- Base plate of a robot's arm, riding on two horizontal rails; 200 a year.
- Datum: y outboard from the arm's axis, z up from the lower rail.
- Behind: guide blocks at y −18 and 100, z 0 and 115, each with four M4 on 26 × 26.
- In front, screwed from behind: arm guide, M5 at y −40, z 81, 161, 241, with 6 mm dowels at z 101, 221; belt jaw, M4 at y −43, z 136, 151, 171, 186.
- Lift drive in front: M6 at y 55, 115, z 191; those at z 234 pass through to a bracket behind.
- Stops: M5 at y 97, 110, z 88 and y 0, z 53, 66.
- Valves: M4 at y 132, z 33, 119. Cover: M4 at y 70, z 11, and sideways at y 163, z 46, 216.
- The next arm begins at y −63.
- Load: 35 kg, 65 in front of the plate's back.

Everything on this arm meets in one flat plate, so flatness and hole positions matter more than strength. The weight gives 35 × 9.81 × 0.065 = 22 N m, only about 190 N on each row of guide blocks.

The plate is 6061-T6, 218 × 270 × 15 mm, milled from stock and anodised. It weighs 2.4 kg. It ends at y −55, 8 mm short of the next arm, and at y 163, where the cover's screws enter its edge.

Fifteen millimetres sinks the M4 heads 4.4 mm and still leaves 10.6 mm under them; M6 threads get 2.5 diameters. The guide blocks' screws enter from the front and the arm guide's from behind, so both faces are counterbored. The two dowel holes are reamed 0.02 mm under size for a press fit; the dowels set the arm plumb before its screws are tightened.

CAD program (CadQuery, mm):

```python
"""Product carriage.

x and y count from the arm's axis: the plate's back is at x = -65, its front at -50, and y runs inboard, against the brief's. The lower rail is at z = 169.
"""

import cadquery as cq

PITCH = {4: 0.7}
CLEARANCE = {4: 4.5, 5: 5.5, 6: 6.6}
COUNTERBORE = {4: (7.5, 4.4), 5: (9.5, 5.4)}
PRESS = 0.02
GUIDE_BLOCK_H, GUIDE_HOLES = 24, 26
STOP_SCREWS = (-20, -33)
KICK_X = (45, 118)
KICK_RAIL_Z = (169, 284)
KICK_STOP_Z, KICK_DOG_W = 257, 130
OUT, EDGE = -1, 163
ARM_X = 207
PLATE_BACK = KICK_X[1] + GUIDE_BLOCK_H - ARM_X
PLATE_FRONT, PLATE_Z = PLATE_BACK + 15, (150, 420)
KICK_BLOCK_W = (-18, 100)
KICK_DRIVE_W = 85
BRACKET_Z = (310, 410)
BRACKET_ROOF = 14
BRACKET_SCREWS = (-30, 30)
LIFT_BLOCK_SCREW_Z = 360
STAGE_W = 23
STAGE_BLOCK_Z = (260, 400)
LIFT_DOG_Z = (202, 242)
ANGLE_LEG = 8
ANGLE_SCREWS = (-80, 0, 80)
ANGLE_SCREW_W = -40
ANGLE_DOWEL = 6
ANGLE_DOWELS = (-60, 60)
ANGLE_Z = sum(STAGE_BLOCK_Z) / 2
BLOCK_TOP = STAGE_W + GUIDE_BLOCK_H
INNER_EDGE = BLOCK_TOP + ANGLE_LEG
JAW_SCREW_W = 43
JAW_SCREWS = (-25, -10, 10, 25)
COVER_POST_AT = (70, 180)
COVER_SCREW_Z = (215, 385)
VALVES_Z, VALVES_SIZE, VALVES_SCREWS = 245, (60, 100, 62), (-43, 43)


def grid(us, vs):
    """Every point of a rectangular pattern; a plain number stands for one row."""
    us, vs = (v if hasattr(v, "__iter__") else (v,) for v in (us, vs))
    return [(u, v) for u in us for v in vs]


def both(half, middle=0):
    return (middle - half, middle + half)


def shifted(values, by):
    return tuple(v + by for v in values)


def side(*ws):
    """y in the arm's frame, from distances outboard."""
    return tuple(OUT * w for w in ws)


def block_holes(centres):
    return [v for centre in centres for v in both(GUIDE_HOLES / 2, centre)]


def stop_holes():
    """Screws of the blocks that meet the bumpers of the kick and of the lift."""
    kick = grid(side(*shifted(STOP_SCREWS, KICK_DOG_W)), KICK_STOP_Z)
    lift = [(0, LIFT_DOG_Z[0] - screw) for screw in STOP_SCREWS]
    return kick + lift


VALVES_W = EDGE - 1 - VALVES_SIZE[0] / 2
ROOF_Z = BRACKET_Z[1] - BRACKET_ROOF / 2


def carriage_plate():
    thick = PLATE_FRONT - PLATE_BACK
    ys = side(-INNER_EDGE, EDGE)
    lift_block_ys = side(*shifted(BRACKET_SCREWS, KICK_DRIVE_W))
    cover_screws = grid(PLATE_BACK + thick / 2, COVER_SCREW_Z)

    # Sketch coordinates: (y, z) on the front, (z, y) on the back, (x, z) on the outer edge
    front = cq.Workplane("YZ", origin=(PLATE_FRONT, 0, 0))
    back = cq.Workplane("ZY", origin=(PLATE_BACK, 0, 0))
    edge = cq.Workplane("XZ", origin=(0, OUT * EDGE, 0))

    return (
        cq.Workplane("YZ", origin=(PLATE_BACK, sum(ys) / 2, sum(PLATE_Z) / 2))
        .rect(abs(ys[1] - ys[0]), PLATE_Z[1] - PLATE_Z[0])
        .extrude(thick)
        .edges("|X")
        .fillet(3)
        .copyWorkplane(front)
        .pushPoints(grid(side(*block_holes(KICK_BLOCK_W)), block_holes(KICK_RAIL_Z)))
        .cboreHole(CLEARANCE[4], *COUNTERBORE[4])
        .copyWorkplane(back)
        .pushPoints(grid(shifted(ANGLE_SCREWS, ANGLE_Z), OUT * ANGLE_SCREW_W))
        .cboreHole(CLEARANCE[5], *COUNTERBORE[5])
        .copyWorkplane(back)
        .pushPoints(grid(shifted(JAW_SCREWS, ANGLE_Z), -OUT * JAW_SCREW_W))
        .cboreHole(CLEARANCE[4], *COUNTERBORE[4])
        .copyWorkplane(front)
        .pushPoints(grid(lift_block_ys, ROOF_Z))
        .hole(CLEARANCE[6])
        .copyWorkplane(front)
        .pushPoints(grid(lift_block_ys, LIFT_BLOCK_SCREW_Z))
        .hole(6)
        .copyWorkplane(front)
        .pushPoints(stop_holes())
        .hole(5)
        .copyWorkplane(front)
        .pushPoints(grid(OUT * VALVES_W, shifted(VALVES_SCREWS, VALVES_Z)) + grid(OUT * COVER_POST_AT[0], COVER_POST_AT[1]))
        .hole(4)
        .copyWorkplane(front)
        .pushPoints(grid(OUT * ANGLE_SCREW_W, shifted(ANGLE_DOWELS, ANGLE_Z)))
        .hole(ANGLE_DOWEL - PRESS)
        # Blind tapped holes, drilled three pitches deeper
        .copyWorkplane(edge)
        .pushPoints(cover_screws)
        .hole(4, 8)
        .copyWorkplane(edge)
        .pushPoints(cover_screws)
        .hole(round(4 - PITCH[4] + 0.01, 1), 8 + 3 * PITCH[4])
    )


result = carriage_plate()
```
